- Turns a robot's forearm through a right angle from its elbow joint.
- Datum: the joint's axis and the face of its flange. The forearm's axis crosses the joint's axis 44.85 mm from that face.
- Joint flange: spigot 67 mm, 8 mm long, with six radial M3 threads 4 mm from the face.
- Forearm tube: its face is 47 mm from the joint's axis. Spigot 55 mm, 8 mm long, with six radial M3 threads 4 mm from the face.
- Both patterns start 30° from the plane of the two axes.
- A stretched rubber band, 8 mm wide and 2 mm thick, hides each ring of screws.
- Wires run through, bending at a radius of 5 mm.
- Load: 19 N m at rest, 28 N m at the motor's peak, 53 N m when the joint's brake catches the moving arm and slips.
- It moves beside people, so it may have no corner to catch a sleeve.
- 200 a year.

A hollow right-angle bend would waste most of a milled block, and 200 a year don't repay a die-casting tool. Investment casting in A356 suits both. The cavities are 65.4 and 53.4 mm across, narrower than the finished sockets, so nothing blocks the wax tool's cores on their way out.

The 76 mm barrel ends in a ball centred where the axes cross. The cavity has the same centre, so the wall stays an even 5.3 mm and the outside has no corner. The 64 mm branch joins it with a 6 mm blend.

Only the ends are machined: sockets of 67 and 55 mm, each with six countersunk holes, and a seat for the rubber band. Under the smaller band 3.3 mm of wall remains. There the brake's 53 N m gives 6.3 MPa in bending before the screw holes are counted, so strength has plenty in hand.

The model, in CadQuery:

```python
"""Elbow."""

import math
import cadquery as cq

CLEAR = 3.4
LEAD = 0.4  # lead-in chamfer
ELBOW_BACK = 92.85
MEDIUM_D, MEDIUM_H = 76, 48
SMALL_D = 64
SCREW, COUNT, BAND = 3, 6, 8
HEAD = 5.6  # DIN 965
ELBOW_H, ELBOW_B, ELBOW_BLEND = ELBOW_BACK - MEDIUM_H, 47, 6


def spigot(d):
    return d - 3 - 2 * SCREW


def round_piece(*points):
    """A round piece, from (diameter, z) points of its half section."""
    return cq.Workplane("XZ").polyline([(d / 2, z) for d, z in points]).close().revolve(360, (0, 0), (0, 1))


def countersunk(d, head, deep):
    lead = (head - d) / 2
    return round_piece((0, 0.2), (d + 2 * lead + 0.4, 0.2), (d, -lead), (d, -deep), (0, -deep))


def cut_socket(body, d, at):
    seat_d = d - 2.4
    socket = round_piece(
        (0, -BAND - 0.5),
        (spigot(d), -BAND - 0.5),
        # From the bore over the face to the end of the band's seat.
        (spigot(d), -LEAD),
        (spigot(d) + 2 * LEAD, 0),
        (seat_d, 0),
        (seat_d, -BAND),
        (d + 12, -BAND),
        (d + 12, 15),
        (0, 15),
    )
    body = body.cut(cq.Workplane(obj=socket.val().moved(at)))
    screw = (
        countersunk(CLEAR, HEAD + 0.4, 6)
        .rotate((0, 0, 0), (0, 1, 0), 90)
        .translate((seat_d / 2, 0, -BAND / 2))
    )
    for k in range(COUNT):
        hole = screw.rotate((0, 0, 0), (0, 0, 1), (k + 0.5) * 360 / COUNT)
        body = body.cut(cq.Workplane(obj=hole.val().moved(at)))
    return body


def elbow_body(d, neck, blend):
    """A barrel that ends in a ball, and its branch; both open ends are left long."""
    r = d / 2
    barrel = (
        cq.Workplane("XZ")
        .moveTo(0, -10)
        .lineTo(-r, -10)
        .lineTo(-r, ELBOW_H)
        .threePointArc((-r * math.sqrt(0.5), ELBOW_H + r * math.sqrt(0.5)), (0, ELBOW_H + r))
        .close()
        .revolve(360, (0, 0), (0, 1))
    )
    branch = (
        cq.Workplane(cq.Plane(origin=(0, 0, ELBOW_H), xDir=(0, 0, -1), normal=(1, 0, 0)))
        .circle(neck / 2)
        .extrude(ELBOW_B + 10)
    )
    body = barrel.union(branch)
    if blend:
        # the seam where the branch leaves the barrel and the ball
        body = body.edges(cq.selectors.BoxSelector((10, -r, 0), (r + 2, r, ELBOW_H + r))).fillet(blend)
    return body


skin = elbow_body(MEDIUM_D, SMALL_D, ELBOW_BLEND)
room = elbow_body(spigot(MEDIUM_D) - 1.6, spigot(SMALL_D) - 1.6, 0)
elbow = skin.cut(room)
elbow = cut_socket(elbow, MEDIUM_D, cq.Location(cq.Plane(origin=(0, 0, 0), xDir=(1, 0, 0), normal=(0, 0, -1))))
elbow = cut_socket(elbow, SMALL_D, cq.Location(cq.Plane(origin=(ELBOW_B, 0, ELBOW_H), xDir=(0, 0, 1), normal=(1, 0, 0))))

result = elbow
```
